- Carries a drone's flight controller and the socket that it plugs into, inside the frame's front bay. The datum is the centre of four M3 standoffs, at their tops.
- Standoffs: 32 mm to each side, 23 mm ahead and behind.
- Controller: four M3 holes, 45 mm apart in a square.
- Socket: M12 panel type with an M16 body and 20 mm flange. Its axis runs sideways, 45 mm behind the datum and 18.5 mm up. The plug goes in behind the controller.
- Free room: 45 mm to each side (60 for the socket's tail), 50 ahead, 70 behind, 41 above, up to the tips of the lid's screws.
- Pushing the plug home takes about 30 N.
- Closed bay, some damp, vibration.
- 200 a year.

One piece should hold both controller and socket, so that their positions don't depend on the frame. A laser-cut sheet with one bend does it. 5052 aluminium folds without cracking, and anodising covers the damp.

The deck is 76 × 62 mm and 1.5 mm thick, with 3.4 mm holes for the standoffs and the controller, and a 36 mm window in the middle. From one rear corner a tail runs back, and a lip 28 mm wide is folded up from its side. That puts the socket behind the deck, where the plug passes clear of the controller.

The lip has a 16.3 mm hole for the M16 body, centred 18.5 mm up, and ends 13 mm above that. The plug's 30 N bends it by 0.56 N m at most; on 28 × 1.5 mm that is 53 MPa, well under this alloy's yield.

CAD program (OpenSCAD, mm):

```openscad
// Controller deck.

$fn = 96;
eps = 0.01;

CLEAR_3 = 3.4;
ARM_Z = 415;
GAP = 50;
PLATE_T = 1.5;
LOW_Z = ARM_Z - GAP / 2 - PLATE_T;
BOARD_UP = 6.5;
SIGNAL_Y = -182;
SIGNAL_HOLE = 16.3;
// the flight controller stands on this deck, under the front lid
DECK = [76, 62, 1.5];
DECK_Y = -227;
DECK_SCREW = [32, 23];
DECK_PATTERN = 45;
DECK_WINDOW = 36;
DECK_LIP = [28, 13];  // the upright lip for its socket: width, and height above the socket

DECK_Z = LOW_Z + PLATE_T + BOARD_UP;
DECK_BEND = DECK[0] / 2 - 2 * DECK[2];
LIP_Y = [SIGNAL_Y - DECK_Y - DECK_LIP[0] / 2, SIGNAL_Y - DECK_Y + DECK_LIP[0] / 2];
thick = DECK[2];

function xy(p) = [p[0], p[1]];
function unit(v) = v / norm(v);

// The arc of radius r that rounds corner p between its neighbours a and b.
function corner_arc(a, p, b, r) =
    let (
        u = unit(a - p),
        v = unit(b - p),
        angle = acos(u * v),
        centre = p + unit(u + v) * r / sin(angle / 2),
        from = p + u * r / tan(angle / 2) - centre,
        start = atan2(from[1], from[0]),
        sweep = sign(cross(p - a, b - p)) * (180 - angle),
        steps = ceil($fn * abs(sweep) / 360)
    )
    [for (i = [0 : steps]) centre + r * [cos(start + sweep * i / steps), sin(start + sweep * i / steps)]];

// A polygon of [x, y] or [x, y, corner radius].
module outline(points) {
    n = len(points);
    polygon([
        for (i = [0 : n - 1])
            let (p = points[i])
            each len(p) > 2
                ? corner_arc(xy(points[(i + n - 1) % n]), xy(p), xy(points[(i + 1) % n]), p[2])
                : [p]
    ]);
}

// A bend of one thickness' inside radius, with tabs into the sheets that it joins.
module quarter_bend(thickness, length) {
    linear_extrude(length) {
        intersection() {
            difference() {
                circle(2 * thickness);
                circle(thickness);
            }
            translate([0, -2 * thickness]) square(2 * thickness);
        }
        translate([-eps, -2 * thickness]) square([eps, thickness]);
        translate([thickness, 0]) square([thickness, eps]);
    }
}

// The deck, and the tail from which the lip is bent up.
module deck_plan() {
    x = DECK[0] / 2;
    y = DECK[1] / 2;
    difference() {
        outline([
            [-x, -y, 4], [x, -y, 4], [x, y - 2, 1],
            [DECK_BEND - 1, y - 2, 0.9], [DECK_BEND - 1, LIP_Y[0]],
            [DECK_BEND, LIP_Y[0]], [DECK_BEND, LIP_Y[1]],
            [x / 2, LIP_Y[1], 4], [0, y, 4], [-x, y, 4]
        ]);
        circle(d = DECK_WINDOW);
        for (i = [1, -1], j = [1, -1]) {
            translate([i * DECK_SCREW[0], j * DECK_SCREW[1]]) circle(d = CLEAR_3);
            translate([i, j] * DECK_PATTERN / 2) circle(d = CLEAR_3);
        }
    }
}

// Seen along x, from the bend up.
module deck_lip() {
    low = 2 * DECK[2];
    socket = ARM_Z - DECK_Z;
    difference() {
        outline([
            [LIP_Y[0], low], [LIP_Y[1], low],
            [LIP_Y[1], socket + DECK_LIP[1], 8], [LIP_Y[0], socket + DECK_LIP[1], 8]
        ]);
        translate([(LIP_Y[0] + LIP_Y[1]) / 2, socket]) circle(d = SIGNAL_HOLE);
    }
}

union() {
    linear_extrude(thick) deck_plan();
    translate([DECK_BEND, LIP_Y[1], 2 * thick]) rotate([90, 0, 0]) quarter_bend(thick, DECK_LIP[0]);
    translate([DECK_BEND + thick, 0, 0]) rotate([90, 0, 90]) linear_extrude(thick) deck_lip();
}
```
